A drone carries a battery outside each pair of landing legs, and this part holds it. Measure from the midpoint between the two lower fixing threads: x along the craft, y outboard, z up the legs.

Clamps on the legs offer four M4 threads in the plane y = 0, at x = ±84, z = 0 and 68. The legs lean 24°, so +y also points upward and the battery rests back against them.

The battery is 150 × 82 × 82 mm and weighs 1.8 kg. It stands on two grip strips, 15 mm wide, 1.5 mm thick and 62 mm apart, with 2 mm foam at its sides. It must lift out by hand once two 20 mm straps are undone. It warms up in use and wants air.

Stay between z = −40 and 135. A hard landing doubles its weight. Rain. 300 a year.

A tray with one tall wall folds from a single sheet, so it is laser-cut and bent. I use 5052-H32, 1.5 mm thick, which takes the 2 mm inside bends well.

The back wall is 184 mm wide, to reach the four threads, and 140 mm high. The floor's underside is 15 mm below the lower screws. Three lips, 14 mm high, stop the battery sliding and are low enough to lift it over. The room inside is 154 × 86 mm, which leaves 2 mm for foam on every side.

Windows in floor and wall let air in and save weight. Beside the floor window two 15 mm strips of metal remain. In a hard landing the outer grip strip puts 18 N on them, 54 mm out: 18 × 54 / 11.3 = 86 MPa, even without the stiffening lips.

Two slots in the back wall, just above the battery's top, guide the straps. The corners are relieved so that the bends do not tear.

The part in OpenSCAD (millimetres):

```openscad
// Battery shelf. The floor's underside is z = 0; the back wall's outer face is y = 0.

$fn = 96;
eps = 0.01;

CLEAR_4 = 4.5;
LEG_X = 84;
SHELF_UP = 312;
SHELF_CLAMPS = [327, 395];
BATTERY = [150, 82, 82];
SHELF_T = 1.5;
SHELF_BEND = 2;
SHELF_LIP = 14;
STRAP_X = 42;
STRAP_W = 20;
SHELF_BACK_W = 2 * LEG_X + 16;
SHELF_BACK_H = 140;
SHELF_RELIEF = 4;
SHELF_WINDOW = [110, 50];
BATTERY_PAD = [BATTERY[0], 15, 1.5];
FLOOR_WINDOW = [120, 46];
PACK_TOP = SHELF_T + BATTERY_PAD[2] + BATTERY[2];

w = BATTERY[0];
d = BATTERY[1];
y = SHELF_T + SHELF_BEND;

module rounded_rectangle(size, r) {
    offset(r = r)
        square([size[0] - 2 * r, size[1] - 2 * r], center = true);
}

module slot(length, width) {
    hull()
        for (s = [-1, 1])
            translate([s * length / 2, 0])
                circle(d = width);
}

// A wall that is bent up at y = 0 from a floor on +Y; it runs along X.
module shelf_wall(length, height) {
    rotate([90, 0, 90])
        linear_extrude(length, center = true) {
            translate([0, y])
                intersection() {
                    difference() {
                        circle(SHELF_T + SHELF_BEND);
                        circle(SHELF_BEND);
                    }
                    translate([-10, -10])
                        square(10);
                }
            translate([-y, y])
                square([SHELF_T, height - y]);
            // runs into the floor
            square([eps, SHELF_T]);
        }
}

// The back wall, with its height along Y: a window, two strap slots and the clamps' screw holes.
module shelf_back() {
    foot = SHELF_T + SHELF_BEND + SHELF_RELIEF;
    difference() {
        translate([0, (foot + SHELF_BACK_H) / 2])
            rounded_rectangle([SHELF_BACK_W, SHELF_BACK_H - foot], 5);
        for (x = [LEG_X, -LEG_X], up = SHELF_CLAMPS)
            translate([x, up - SHELF_UP])
                circle(d = CLEAR_4);
        translate([0, PACK_TOP / 2 + 2])
            rounded_rectangle(SHELF_WINDOW, 10);
        for (x = [-STRAP_X, STRAP_X])
            translate([x, PACK_TOP + 2])
                slot(STRAP_W + 1, 4);
    }
}

difference() {
    union() {
        translate([-w / 2, y, 0])
            cube([w, d, SHELF_T]);
        // the bend below the back wall runs into it
        translate([0, y, 0])
            shelf_wall(w - 2 * SHELF_RELIEF, y + SHELF_RELIEF + eps);
        // front lip
        translate([0, y + d, 0])
            rotate([0, 0, 180])
                shelf_wall(w - 2 * SHELF_RELIEF, SHELF_LIP);
        // side lips
        for (s = [1, -1])
            translate([s * w / 2, y + d / 2, 0])
                rotate([0, 0, s * 90])
                    shelf_wall(d - 2 * SHELF_RELIEF, SHELF_LIP);
        translate([0, SHELF_T, 0])
            rotate([90, 0, 0])
                linear_extrude(SHELF_T)
                    shelf_back();
    }
    translate([0, y + d / 2, -eps])
        linear_extrude(SHELF_T + 2 * eps)
            rounded_rectangle(FLOOR_WINDOW, 10);
}
```
